In a micro servo the circuit board lies just 0.1 mm behind the back of the motor. The motor's rear bearing sits in the middle of that back and is bare metal; the board has copper facing it. Something has to keep the two apart at 6 V, and stay put while the board is fitted and soldered.

Take the motor's axis as datum. The steel back is 10 mm across in Y, with flats at X ±4. Two insulated feet stand on it at Y ±3.4, each 1.8 mm in X and 1.4 mm in Y, and the board rests on them. They must stay uncovered. The motor runs warm. We build 100,000 servos a year, with one of these in each.

The gap is 0.1 mm, so I choose a film. Self-adhesive PET of that thickness fills it, insulates far beyond 6 V and sticks to the motor before the board goes on.

It is a plain rectangle, 6 × 4 mm, centred on the motor's axis. The 4 mm side lies between the two feet, whose inner edges are at Y ±2.7. That leaves 0.7 mm on each side, so a film stuck on slightly crooked still doesn't lift the board. The 6 mm side ends 1.0 mm short of each flat.

The corners have a 0.5 mm radius, because sharp corners peel first. Die cutting from a roll suits the shape, and the pieces arrive on a liner ready to apply.

CAD program (CadQuery, mm):

```python
"""Insulator. Film between the motor's rear bearing and the board"""

import cadquery as cq

CORNER_R = 0.5
FILM_T = 0.1
INSULATOR_L = 6.0
INSULATOR_W = 4.0

film = (
    cq.Workplane("XY")
    .rect(INSULATOR_L, INSULATOR_W)
    .extrude(FILM_T)
    .edges("|Z")
    .fillet(CORNER_R)
)

result = film
```
